Design the arm that carries one motor of a quadcopter. Measured along it from the motor's axis, M3 screws clamp its root at 170.5 and 179.5 mm between two plates 7 mm apart, whose edge lies at about 163 mm. The root ends against two neighbours whose faces stand at 55° to the arm's centre line and meet on it at 195 mm. The motor has four M3 threads on a 19 mm circle and a 40 mm bell; its shaft's end screw, with a 5.7 mm head, must be reachable from below. A cover 13 mm wide is stuck over the motor leads on the arm's top, from 102 to 154 mm. The rotor pulls up with 42 N and twists with 0.69 N m, on 8,000 arms a year.

Stiffness for little mass decides this part. It is routed from 7 mm 7075-T6, to fill the clamp, and is 14 mm wide, so the lead cover has a flat seat.

Three pockets, each 40 mm long and 5.2 mm deep, lighten the underside and leave the top whole for the leads. They narrow from 9.5 mm near the motor to 7.5 mm near the root, as the bending grows. Near the last one's inner end, 147 mm out, the stress is 42 x 147 x 4.1 / 260 = 97 MPa, against a yield of about 500.

The root is a point with two faces at 55° to the centre line, just short of its neighbours. The motor pad is 23 mm wide, and a 9 mm hole lets a driver reach the shaft's end screw. The tip runs 25 mm past the axis, 5 mm beyond the bell, so it meets an obstacle before the bell does. A three-cornered window lightens it.

CAD program (OpenSCAD, mm):

```openscad
// Arm.

$fn = 96;
eps = 0.01;

ARM_T = 7;
M3_CLEAR = 3.2;
M3_CLOSE = 3.1;
ARM_COLUMN = [20, 34.5];  // the outer root screw, from the craft's middle
// the reach runs from the outer root screw to the motor's axis
ARM_ANGLE = 35;
ARM_REACH = 170.5;
ARM_W = 14;
ARM_SCREW_PITCH = 9;
// middle, width, in the underside
ARM_POCKETS = [[-44, 9.5], [-87, 8.5], [-130, 7.5]];
POCKET_L = 40;
POCKET_DEEP = 5.2;
POCKET_R = 3;
ROOT_PLAY = 0.1;  // keeps the root just short of its neighbours
ROOT_TIP = -ARM_REACH - (ARM_COLUMN[0] - ROOT_PLAY) / cos(ARM_ANGLE);
ROOT_BEVEL = ARM_W / 2 * tan(ARM_ANGLE);  // how far the root's two faces run back along the arm
MOTOR_PCD = 19;  // the 19 mm motor foot
SHAFT_HOLE = 9;
PAD_HALF = 11.5;
TIP_X = 25;
// corners: x, y, radius
ARM_HALF = [
    [0, ROOT_TIP, 0.5],
    [ARM_W / 2, ROOT_TIP + ROOT_BEVEL, 2],
    [ARM_W / 2, -21, 20],
    [PAD_HALF, -11, 6],
    [PAD_HALF, -4.5, 3],
    [PAD_HALF - 1.2, 0, 4],
    [PAD_HALF, 4.5, 3],
    [PAD_HALF, 9, 5],
    [4, TIP_X, 1.5]
];
ARM_WINDOW = [[6, 11.5, 1.6], [0, 24, 1.6]];

// A whole outline from its +x half.
function mirrored(half) = concat(
    half,
    [for (i = [len(half) - 1 : -1 : 0]) if (half[i][0] != 0) [-half[i][0], half[i][1], half[i][2]]]
);

// The arc that rounds corner b, on the way from a to c.
function corner_arc(a, b, c) =
    let (
        p = [b[0], b[1]],
        d1 = p - [a[0], a[1]],
        d2 = [c[0], c[1]] - p,
        r = b[2],
        turn = atan2(cross(d1, d2), d1 * d2),
        side = sign(turn),
        u = d1 / norm(d1),
        centre = p - u * r * tan(abs(turn) / 2) + side * r * [-u[1], u[0]],
        start = atan2(u[1], u[0]) - side * 90,
        steps = max(4, ceil($fn * abs(turn) / 360))
    )
    [for (i = [0 : steps])
        let (t = start + turn * i / steps)
        centre + r * [cos(t), sin(t)]];

// A face within straight lines, each corner rounded by its own radius.
module outline(corners) {
    n = len(corners);
    polygon([
        for (i = [0 : n - 1])
            each corner_arc(corners[(i + n - 1) % n], corners[i], corners[(i + 1) % n])
    ]);
}

// The circles of a plate's drilled holes.
module drilled(d, places) {
    for (p = places)
        translate(p) circle(d = d);
}

MOTOR_XY = MOTOR_PCD / 2 * sqrt(0.5);
MOTOR_HOLES = [for (x = [-1, 1], y = [-1, 1]) [x * MOTOR_XY, y * MOTOR_XY]];
ROOT_HOLES = [[0, -ARM_REACH], [0, -ARM_REACH - ARM_SCREW_PITCH]];

module arm_pockets() {
    for (pocket = ARM_POCKETS)
        translate([0, pocket[0]])
            offset(r = POCKET_R)
                square([pocket[1] - 2 * POCKET_R, POCKET_L - 2 * POCKET_R], center = true);
}

module arm() {
    difference() {
        linear_extrude(ARM_T)
            difference() {
                outline(mirrored(ARM_HALF));
                outline(mirrored(ARM_WINDOW));
                circle(d = SHAFT_HOLE);  // clears the shaft's end screw
                drilled(M3_CLOSE, ROOT_HOLES);
                drilled(M3_CLEAR, MOTOR_HOLES);
            }
        translate([0, 0, -eps])
            linear_extrude(POCKET_DEEP + eps)
                arm_pockets();
    }
}

arm();
```
